Behind each drive motor of a small indoor robot sit a sensor board and a spinning magnet disc, and this cover keeps dust and loose wires away from them; it must pull off for service. It locates on the motor's round brush cap, 27 mm in diameter and 4 mm long. Measured outward from the cap's end face, the 26.4 mm board and the disc reach 8.1 mm, the board's socket reaches 9.6 mm, six thin wires leave straight upward at 13 mm, and a fixed plate stands at 23.2 mm carrying a 4 mm foam pad, which the cover should squeeze by about a third; there is room for 34 mm in diameter. The pad's push is the only load, and two covers a year are wanted.

Two covers a year don't justify a mould, so I turn them from black acetal rod. It is an insulator, and it springs enough for a press fit.

The bore is 26.92 mm, 0.08 mm under the brush cap. That stretches the wall by 0.3 percent, roughly 8 MPa, so the cup grips without a screw and still pulls off. The same bore clears the 26.4 mm board. A 30 mm outside leaves a wall of about 1.5 mm, and the floor is 1.5 mm too.

The length comes from the pad. At 24.5 mm, with 4 mm over the cap, the closed end stands 20.5 mm out and leaves 2.7 mm for the 4 mm foam. Inside, 19 mm is left beyond the cap for the disc, the plugged lead and its bend.

One 10 mm window, 7.5 mm from the closed end, lines up with the wires. A 0.3 mm chamfer at the mouth starts the press fit.

The part in CadQuery (millimetres):

```python
"""Encoder cup. z = 0 is the closed end."""

import cadquery as cq

EDGE = 0.3  # chamfer at the bore's mouth and round the closed end
CAN_D = 30
CAP_D = 27
CUP_BORE, CUP_L, CUP_END, CUP_WINDOW_D, CUP_WINDOW_AT = CAP_D - 0.08, 24.5, 1.5, 10, 7.5  # tight on the brush cap, window up


cup = (
    cq.Workplane("XY")
    .circle(CAN_D / 2)
    .extrude(CUP_L)
    .faces("<Z")
    .edges()
    .chamfer(EDGE)
    .faces(">Z")
    .workplane()
    .hole(CUP_BORE, CUP_L - CUP_END)
    .faces(">Z")
    .edges(cq.selectors.RadiusNthSelector(0))
    .chamfer(EDGE)
)

window = (
    cq.Workplane("XZ")
    .center(0, CUP_WINDOW_AT)
    .circle(CUP_WINDOW_D / 2)
    .extrude(-CAN_D)
)

result = cup.cut(window)
```
